There is a hatch in our robot's deck over a power socket and a signal socket, and it needs a lid that lies flush and keeps drips out. Volume: 1,200 a year.

The deck is a 5 mm plate on a steel frame. The frame has two M4 threads, 116 mm apart, on the hatch's long centreline. Take the point midway between them as the datum. The frame's opening is 46 wide, and reaches 52 mm forward and 48 mm back; its corners are rounded to 8 mm. A beam bolted on the deck stands 70 mm forward of the datum.

A foam gasket, 2 mm thick when free, will lie on the frame under the seam between lid and deck; it seals well at 1.4 mm. The lid is opened with the beam in place, and may get stepped on. It should match the dark grey deck.

Flush on a 5 mm deck means a 5 mm lid that stands on the frame itself, so that the screws can't crush the foam. I cut it from 6061-T6 by laser, then mill one rebate.

The outline is 56 x 136 with its corners cut off by 16. Its front edge ends 68 from the datum, 2 mm short of the beam. The rebate runs 4.5 mm in from the sides and ends, 6.4 mm in from the cut corners, and is 1.4 deep: that is the gasket's squeezed height, 30% below free. Inside it the lid keeps its full thickness and rests on the frame, mainly at both ends, beside the screws.

The screws are countersunk, so nothing stands above the deck. Their seats are 9 mm across and end 1 mm inside the full-thickness part. Dark grey anodising matches the deck.

The model, in CadQuery:

```python
"""Connector lid."""

import cadquery as cq

PLATE_T = 5
LID_SIZE = (56, 136)
LID_CHAMFER = 16
LID_SCREW = 58
GASKET_SEAT = 1.4
GASKET_ROOM = 0.5
LID_GASKET = (-4, 3.5)
SIDES = (1, -1)


def slab(play, bottom, top):
    """The lid's outline, grown by play, extruded between two levels."""
    return (
        cq.Workplane("XY", origin=(0, 0, bottom))
        .rect(LID_SIZE[0] + 2 * play, LID_SIZE[1] + 2 * play)
        .extrude(top - bottom)
        .edges("|Z")
        .chamfer(LID_CHAMFER)
    )


def countersinks(body, points, size):
    """Seats for ISO 10642 heads."""
    return (
        body.faces(">Z")
        .workplane(origin=(0, 0, 0))
        .pushPoints(points)
        .cskHole(size + 0.5, 2 * 1.12 * size, 90)
    )


LID_LAND = LID_GASKET[0] - GASKET_ROOM
milled = True

lid = slab(0, GASKET_SEAT if milled else 0, PLATE_T).union(slab(LID_LAND, 0, PLATE_T))
lid = countersinks(lid, [(0, s * LID_SCREW) for s in SIDES], 4)

result = lid
```
